This piece joins the turning hub of a robot joint to the next link, and clamps the inner ring of the joint's bearing. Heights are from the hub's end face, positive into the joint.

- Hub: nose 69.96 mm across; six M5 threads on a 57 mm circle at 30° + 60° steps; 5 mm pin holes on the same circle at 0°, 120° and 240°.
- Six screw heads, 10 mm across on a 30 mm circle, stand 6 mm out of the hub's face.
- Bearing inner ring: 70 mm bore, face at +4.5 mm; touch it only inside 78 mm.
- Standing still while the piece turns: the clamp ring of the bearing's outer ring, 95 to 115.8 mm across, from +0.5 mm inward, and round it the housing, 116 mm inside, with its face at 0 mm.
- Next link: its end face is at −2 mm, with a 98 H7 bore 14 mm deep. At −9 mm it has twelve radial holes for M4 screws at 15° + 30° steps, and 4 mm pin holes at 90°, 180° and 270°.
- A loose sealing ring, 114.2 mm inside, runs round the piece between −1.8 and 0 mm.
- Torque: 180 Nm at work, 330 Nm when the brake catches.
- 1,200 a year.

Everything here is concentric, so I turn it from C45 bar and drill it afterwards. Steel, because six M5 screws at 8.5 kN pull the web with 51 kN, and the web passes that out to the bearing ring about 8 mm further from the axis.

A land from 70 to 78 mm presses on the bearing. The rest of the face stays 0.15 mm off the hub, so the clamping force goes through the bearing ring and nowhere else. The 42 mm bore clears the screw heads, which reach out to 40 mm.

On the link's side a spigot of 97.94 mm, 13 mm long, has an 8 mm wall that takes the M4 threads. At 330 Nm each of its three pins carries 330 / (3 × 0.049) = 2.2 kN, about 70 MPa on that wall.

At the hub the friction on the clamped bearing ring holds 6 × 8.5 × 0.15 × 37 = 283 Nm. That covers work, and the pins take the rest when the brake catches. A 114 mm collar centres the sealing ring.

The model, in build123d:

```python
"""Large output flange."""

from types import SimpleNamespace
from build123d import *

SPIGOT_PLAY = 0.06
LEAD_IN, EDGE = 0.5, 0.3
DRILL_POINT = 0.3  # its length, times the drill's diameter
CLEARANCE = {2: 2.4, 2.5: 2.9, 3: 3.4, 4: 4.5, 5: 5.5, 6: 6.6, 8: 9, 10: 11}
MODULE = dict(
    name=("Large", "Small"),
    # the metals of output flange, clamp ring and hub: the wrist's are light, for the shoulder's sake
    carrier=("steel C45", "aluminium 6061-T6"), clamp=("steel C45", "aluminium 7075-T6"), hub_metal=("alloy steel 42CrMo4", "aluminium 7075-T6"),
    # housing
    barrel_d=(120, 84), port_d=(118, 78), port_z=(76, 57), port_x=(75, 50), wall=(4.5, 3.5),
    back_r=(52, 39), crotch_r=(4, 2),
    rim_x=(45, 33), rim_half=(57, 39.5), rim_egg=(0.01, 0.08),  # the cap's rim: its reach toward the port, and its oval
    ring_d=(96, 68), ring_z=(52, 39), boss_d=(82, 60), boss_z=(87, 65),  # gear ring and motor boss
    # Beside a spigot or pilot every dowel is a coiled spring pin, which takes up the error between two drilled holes
    # seams: radial dowels carry the torque, and radial screws draw the port's ring tight on the spigot
    spigot_d=(98, 64), spigot_len=(13, 9), spigot_bore=(82, 50), collar_d=(114, 74.5),
    seam_count=(12, 8), seam_m=(4, 3), seam_screw=(12, 8), seam_z=(7, 4.5), seam_dowel=((4, 16), (3, 12)),
    seat_end_d=(16, 12), band_w=(11.5, 7.8),
    # crossed-roller bearing RB7013 or RA5008 and its clamps
    roller_bore=(70, 50), roller_d=(100, 66), roller_z=(4.5, 3.5), roller_w=(13, 8), race_d=(78, 54), relief_d=(92, 60),
    clamp_d=(115, 80), clamp_pcd=(107, 72), clamp_count=(12, 8),
    flange_pcd=(57, 40), flange_m=(5, 3), flange_screw=(14, 10), flange_dowel=((5, 12), (3, 8)), flange_bore=(42, 28.5), dish_z=(-6, -4.5), hub_bore=(65, 45), hub_z=(20, 13.5),
    # strain-wave set, high-torque size 25 or standard size 17, 34 or 26.5 from the cup's boss to the back of the circular spline
    ratio=(120, 100),
    cup_boss_d=(40, 27.2), cup_boss_z=(8, 4), cup_floor_z=(11, 6.5), cup_boss_w=(6, 4.5), cup_d=(62.4, 42.6), cup_pcd=(30, 20), cup_m=(6, 4), cup_screw=(20, 14),
    gear_d=(85, 60), gear_z=(32, 24), gear_w=(10, 6.5), gear_pcd=(75, 54), gear_m=(4, 3), gear_screw=(20, 16),
    cup_dowel=((5, 16), (3, 12)), gear_dowel=((4, 16), (3, 12)), gear_dowel_z=(36, 26.5),
    pin_floor=(1, 0.8), pin_room=(0.5, 0.3),  # spring pins are hollow, so their holes in hub and nut ring stop short of the gear's grease
    wave_z=(28, 21), wave_w=(5, 4.5), wave_lead_in=(0.8, EDGE), wave_dish_d=(44, 31),
    # bearing plate, ball bearings 6805 or 6803, and the seals on both sides of the wave generator: the inner one runs on the shaft's nose
    plate_w=(4, 3.5), plate_boss_d=(42, 30), seal_d=(32, 23), seal_z=(34.5, 27), seal_w=(4, 3), nose_d=(22, 15), inner_seal_d=(28, 21),
    shaft_d=(25, 17), shaft_bore=(19, 13), ball_d=(37, 26), ball_w=(7, 5), ball_race_d=(28.8, 19.9),
    # frameless motor
    stator_d=(68, 48), stator_bore=(46, 29), stator_z=(49, 40), stack=(28, 14), winding=(4, 3), rotor_bore=(28, 19.5), rotor_len=(28, 15), rotor_collar=(1.5, 2),
    lead_y=(-9, -6),
    # cable tube, brake, encoders and boards
    tube_d=(18, 12), tube_bore=(15, 10), bush_d=(20, 14), catch_r=(31.5, 21),
    # The nested wave springs, in N and N/mm. The bearings' keeps above the wave generator's thrust over 0.3 of tolerance
    bearing_spring=((170, 70), (85, 45)), brake_spring=((150, 70), (65, 40)),
    ring=((20, 34), (15, 29)), head=("iC-MU150", "iC-MU"), head_r=(13.48, 11.24),  # two-track nonius rings of 32 pole pairs, and their read heads
    board_d=(82, 59), board_flat=(33, 20.5), board_hole=(21, 15), spacer_pcd=(74, 52),
    power_d=(3.5, 3), bus_d=(2.4, 2), motor_lead_d=(3.5, 2.8), bend_r=(12, 9), tube_plug_y=(25, 18.5),
    # cap: its screws in the plane of the rim, and the ovals of its side and its top (front x, z, back x, z, half width) above the rim's lowest point
    cap_wall=(2.5, 2), cap_m=(3, 2.5), cap_screw=(8, 8), cap_seat=(2.5, 2), cap_lug=(10, 8), cap_stop=(5.4, 4.9),
    cap_holes=(((-65, 0), (56, 22), (56, -22)), ((-46.5, 0), (42, 14.5), (42, -14.5))),
    cap_rows=(((-58.5, 50, 40, 106, 53), (-48.5, 83, 32, 106.5, 43)), ((-41.5, 42, 27, 78, 35), (-35, 72, 19, 81.5, 29))),  # the sides have draft
    cap_shoulder=((0.18, 0.13), (0.25, 0.22)),
    # ratings at the joint
    rated=(140, 39), peak=(180, 54), speed=(180, 225),
)
SEAM_GAP = 2
BAND_T = 1.5
SEAM_DOWEL_ANGLES = (90, 180, 270)
HUB_SCREWS = 6
HUB_DOWELS = 3
PILOT_LEN = 1.5
RUN_GAP = 0.5
CLAMP_GAP = 0.15  # both clamps bear on the roller bearing alone, which may be 0.12 narrow
WASHER_GAP = 1.5
LIP_T, LIP_W, PLATE_STEP = 2, 1.25, 0.5  # the housing's lip locates the rear bearing, and the bearing plate has a seat of its own
STATOR_LEDGE, WINDING_ROOM, BALL_WALL = 1.5, 1, 3.5  # the stator stops on a ledge, and the large one's windings lie in recesses round the two bearings
SLEEVE_FLANGE = 0.6
SHIM_T = 0.2
PRESSURE_T = 0.8
LINING_T = 0.5
RATCHET_T = 1.5
RATCHET_RIM = 3.5
SLEEVE_NECK = 1
NUT_T = 3.3
HEAD_T = 0.9
HEAD_GAP = 0.4
LOW_SPACER = 10
HIGH_SPACER = 8
ENCODER_BOARD_T = 1.2
DRIVE_BOARD_T = 1.6
GUIDE_RIM = 0.75
TIE_W = 2.5


def module(size):
    """The sizes of one kind of module, with those that follow from them."""
    s = SimpleNamespace(**{name: pair[size] for name, pair in MODULE.items()})
    s.rebate_d = s.port_d - 2 * BAND_T
    s.seam_seat = s.rebate_d - 2 * (s.seam_m + EDGE)
    s.roller_end = s.roller_z + s.roller_w
    s.gear_end = s.gear_z + s.gear_w
    s.ledge_z = s.gear_end + s.plate_w
    s.plate_d = s.gear_d - PLATE_STEP
    s.washer_z = s.seal_z + s.seal_w
    s.front_ball_z = s.washer_z + WASHER_GAP
    s.inner_seal_z = s.wave_z - 1 - s.seal_w
    s.nose_z = s.inner_seal_z + RUN_GAP
    s.stack_end = s.stator_z + s.stack
    s.recess_d = s.stator_d - 2 * STATOR_LEDGE
    s.recess_z = s.stack_end + s.winding + WINDING_ROOM
    s.front_recess_z = s.stator_z - s.winding - WINDING_ROOM
    s.ball_boss_d = s.ball_d + 2 * BALL_WALL
    s.ball_floor_z = s.boss_z - LIP_T
    s.rear_ball_z = s.ball_floor_z - s.ball_w
    s.lip_d = s.ball_d - 2 * LIP_W
    s.shaft_end_d = s.shaft_d - 1
    s.neck_d = s.shaft_d + 2 * SLEEVE_NECK
    s.spring_d = s.lip_d - 2 * RUN_GAP
    s.lining_d = s.rotor_bore + 2 * RATCHET_RIM - 0.5
    s.shim_z = s.ball_floor_z + RUN_GAP + SLEEVE_FLANGE
    s.pressure_z = s.shim_z + SHIM_T + WASHER_GAP
    s.ratchet_z = s.pressure_z + PRESSURE_T + LINING_T
    s.step_z = s.ratchet_z + RATCHET_T + LINING_T
    s.motor_ring_z = s.step_z + NUT_T
    s.shaft_end = s.motor_ring_z - 0.2
    s.cup_boss_end = s.cup_boss_z + s.cup_boss_w
    s.hub_floor_z = s.cup_boss_z + PILOT_LEN
    s.flange_dowel_depth = s.hub_floor_z - s.pin_floor - DRILL_POINT * s.flange_dowel[0]
    s.flange_dowel_z = s.flange_dowel_depth - s.pin_room - s.flange_dowel[1]
    s.cup_dowel_depth = s.cup_screw - s.cup_boss_end - s.pin_floor - DRILL_POINT * s.cup_dowel[0]
    s.cup_dowel_z = s.cup_boss_end + s.cup_dowel_depth - s.pin_room - s.cup_dowel[1]
    s.lead_z = s.stack_end + 1
    s.encoder_z = s.boss_z + LOW_SPACER
    s.output_ring_z = s.encoder_z + ENCODER_BOARD_T + HEAD_T + HEAD_GAP
    s.drive_z = s.encoder_z + ENCODER_BOARD_T + HIGH_SPACER
    s.plug_z = s.drive_z + DRIVE_BOARD_T
    s.lane = s.power_d / 2 + 0.1
    s.tie_y = s.board_hole / 2 + GUIDE_RIM + RUN_GAP + TIE_W / 2
    return s


LARGE = module(0)
DOWN = (Align.CENTER, Align.CENTER, Align.MAX)
FLIP = Rot(180, 0, 0)


def circle_of(pcd, count, z, first=0, facing=1):
    """Places on a pitch circle, their z pointing out of the face that they lie on."""
    return [Rot(0, 0, first + 360 * k / count) * Pos(pcd / 2, 0, z) * (Location() if facing > 0 else FLIP) for k in range(count)]


def radial(d, z, angles):
    """Places on a cylinder, their z pointing outward."""
    return [Rot(0, 0, angle) * Pos(d / 2, 0, z) * Rot(0, 90, 0) for angle in angles]


def bore(d, depth):
    Cylinder(d / 2, depth, align=DOWN, mode=Mode.SUBTRACT)


def half_section(corners):
    """The face of a round piece from corners (diameter, z); a third figure chamfers that corner, or rounds it if negative."""
    with BuildSketch() as section:
        Polygon(*[(c[0] / 2, c[1]) for c in corners], align=None)
        for d, z, size in (c for c in corners if len(c) > 2):
            corner = section.vertices().sort_by_distance((d / 2, z, 0))[0]
            if size > 0:
                chamfer(corner, size)
            else:
                fillet(corner, -size)
    return Plane.XZ * section.sketch.face()


def turned(corners, mode=Mode.ADD):
    revolve(half_section(corners), Axis.Z, mode=mode)


def seam_screws(s, d=None):
    """The radial screws of a seam whose port lies below z = 0: their heads' seats, or where they cross the diameter d."""
    return radial(d or s.seam_seat, -s.seam_z, [360 * (k + 0.5) / s.seam_count for k in range(s.seam_count)])


def seam_dowels(s, d=None):
    """The radial dowels between a seam's screws, where they cross the diameter d. Three of the four quarters have one, so a seam closes in one way only."""
    return radial(d or s.rebate_d, -s.seam_z, SEAM_DOWEL_ANGLES)


def spigot(s, z):
    """The corners of a spigot whose shoulder is at z, from its bore round to that shoulder."""
    return [(s.spigot_bore, z - s.spigot_len, LEAD_IN), (s.spigot_d - SPIGOT_PLAY, z - s.spigot_len, LEAD_IN), (s.spigot_d - SPIGOT_PLAY, z)]


def tap_spigot(s, z):
    with Locations(*[Pos(0, 0, z) * place for place in seam_screws(s, s.spigot_d)]):
        bore(s.seam_m, (s.spigot_d - s.spigot_bore) / 2 + 0.5)
    with Locations(*[Pos(0, 0, z) * place for place in seam_dowels(s, s.spigot_d)]):
        bore(s.seam_dowel[0], (s.spigot_d - s.spigot_bore) / 2 + 0.5)


def flange_screws(s, z):
    return circle_of(s.flange_pcd, HUB_SCREWS, z, 180 / HUB_SCREWS, facing=-1)


def flange_dowels(s, z, facing=1):
    return circle_of(s.flange_pcd, HUB_DOWELS, z, 0, facing)


def output_flange_section(s):
    return [(s.flange_bore, s.dish_z, LEAD_IN), (s.spigot_bore, s.dish_z, -LEAD_IN), *spigot(s, -SEAM_GAP), (s.collar_d, -SEAM_GAP, EDGE), (s.collar_d, 0, EDGE),
            (s.race_d, 0), (s.race_d, s.roller_z), (s.roller_bore, s.roller_z, EDGE), (s.roller_bore, -CLAMP_GAP), (s.flange_bore, -CLAMP_GAP, EDGE)]


s = LARGE

with BuildPart() as piece:
    turned(output_flange_section(s))
    tap_spigot(s, -SEAM_GAP)
    with Locations(*flange_screws(s, s.dish_z)):
        bore(CLEARANCE[s.flange_m], -s.dish_z)
    with Locations(*flange_dowels(s, 0)):
        bore(s.flange_dowel[0], -s.dish_z)

result = piece.part
```
